- Stiffens the edge of a truck's folding rider platform from below.
- The platform is a 5 mm steel plate. Datum: its hinge-side edge on the centre line, x toward the free end.
- The plate is 400 long and 560 wide; the corners at the free end have a 130 mm radius.
- Two arms run under the plate at y ±90 and end at x = 367. The hinge-side edge needs no stiffening.
- A rider may put 1,200 N on one foot anywhere at the edge.
- It mustn't stand out beyond the plate, nor hang more than 20 mm below it.
- 40 a year, painted with the platform.

Outside the arms the plate's edge hangs free, so it needs depth there. I stand a 12 × 5 flat bar on edge under it. A 50 mm strip of the plate alone has a second moment of 520 mm⁴; with the bar it has about 4,700, nine times as much.

One S235 bar, bent at two places, follows both sides and the free end. That leaves no corner joints to weld, and a bar needs no blank cut from sheet. The bends have an inner radius of 123.5 mm and share their centres with the plate's corners.

The bar's outer face lies 1.5 mm inside the plate's edge, so a small bending error doesn't make it stand out. It starts 15 mm from the hinge side and leaves that side open.

The model, in FreeCAD:

```python
"""Platform rim.

x = 0 is the platform's hinge axis, 113 mm before the plate's hinge-side edge. z = 0 is the bar's lower edge; the plate lies on its top, at z = 12.
"""

import math
import FreeCAD as App
import Part
from FreeCAD import Vector

HINGE_X = 967
PLATFORM_X = (1080, 1480)
PLATFORM_Y = 280


def bent_line(start, x, y, r):
    """The edges of a U open towards -x, from x = start, with bends of radius r about (x, -y) and (x, y)."""
    k = r * math.sqrt(0.5)
    a, b = Vector(start, -y - r, 0), Vector(x, -y - r, 0)
    c, d = Vector(x + r, -y, 0), Vector(x + r, y, 0)
    e, f = Vector(x, y + r, 0), Vector(start, y + r, 0)
    return [
        Part.LineSegment(a, b).toShape(),
        Part.Arc(b, Vector(x + k, -y - k, 0), c).toShape(),
        Part.LineSegment(c, d).toShape(),
        Part.Arc(d, Vector(x + k, y + k, 0), e).toShape(),
        Part.LineSegment(e, f).toShape(),
    ]


PLATFORM_S = (PLATFORM_X[0] - HINGE_X, PLATFORM_X[1] - HINGE_X)
RIM_X = (PLATFORM_S[0] + 15, PLATFORM_S[1] - 4)  # centre line of the bar
RIM_Y = PLATFORM_Y - 4
RIM_T = 5
PLATFORM_R = 130
RIM_H = 12

inner_r = PLATFORM_R - 6.5
outer_r = inner_r + RIM_T
bend_x = RIM_X[1] - RIM_T / 2 - inner_r
bend_y = RIM_Y - RIM_T / 2 - inner_r

outer = bent_line(RIM_X[0], bend_x, bend_y, outer_r)
inner = bent_line(RIM_X[0], bend_x, bend_y, inner_r)
ends = [
    Part.makeLine(Vector(RIM_X[0], s * (bend_y + outer_r), 0), Vector(RIM_X[0], s * (bend_y + inner_r), 0))
    for s in (1, -1)
]
profile = Part.Wire(outer + [ends[0]] + inner[::-1] + [ends[1]])

result = Part.Face(profile).extrude(Vector(0, 0, RIM_H))
Part.show(result)
```
